- Carries a small antenna head above a probe's top deck and leads its cable up.
- Datum: the deck's face.
- Lower neighbour: a foot with a 14.1 mm socket, from 10 to 30 mm above the deck.
- Upper neighbour: an insulating head with a 14.1 mm socket, from 208 to 222 mm.
- Through it runs a 3.6 mm coaxial cable.
- Launch load: 80 g of antenna, centred about 260 mm up, at 6 g sideways.
- Ground load: a careless hand may push the antenna's tip, 314 mm up, with 100 N.
- Space outside, -20 to 50 °C.
- One a year.

Launch hardly loads this piece: 0.08 × 9.81 × 6 = 4.7 N at the head. The careless hand decides the wall. A push of 100 N, 284 mm above the foot, bends the stalk with 28 N m.

A 14 mm tube with a 1.5 mm wall has a section modulus of 167 mm³, so it sees 170 MPa. 6061-T6 yields at about 275 MPa. The 11 mm bore leaves easy room for the cable.

The outside fits both 14.1 mm sockets with 0.05 mm all round, which suits an adhesive film. No thread or cross hole weakens the tube where it bends most. Stock tube is sawn to 212 mm, so it reaches the bottom of both sockets, and then needs only deburring, for the cable's sake, and paint. The lowest 20 mm and the top 14 mm are masked and stay bare: paint there would fill the 0.05 mm gap, and the adhesive would hold to the paint instead of the metal.

The model, in OpenSCAD:

```openscad
// Upper stalk. z counts from its lower end, 10 mm above the deck's face.

$fn = 96;

STALK_D = 14;
STALK_WALL = 1.5;
STALK_SEAT = 20;
UPPER_FOOT_L = 30;
UPPER_DIPOLE_Z = 228;
HUB_SEAT = 14;
HUB_ARM_Z = 20;

UPPER_STALK_L = UPPER_DIPOLE_Z - HUB_ARM_Z + HUB_SEAT - UPPER_FOOT_L + STALK_SEAT;

module tube(d, wall, length) {
    linear_extrude(height = length)
        difference() {
            circle(d = d);
            circle(d = d - 2 * wall);
        }
}

module upper_stalk() {
    tube(STALK_D, STALK_WALL, UPPER_STALK_L);
}

upper_stalk();
```
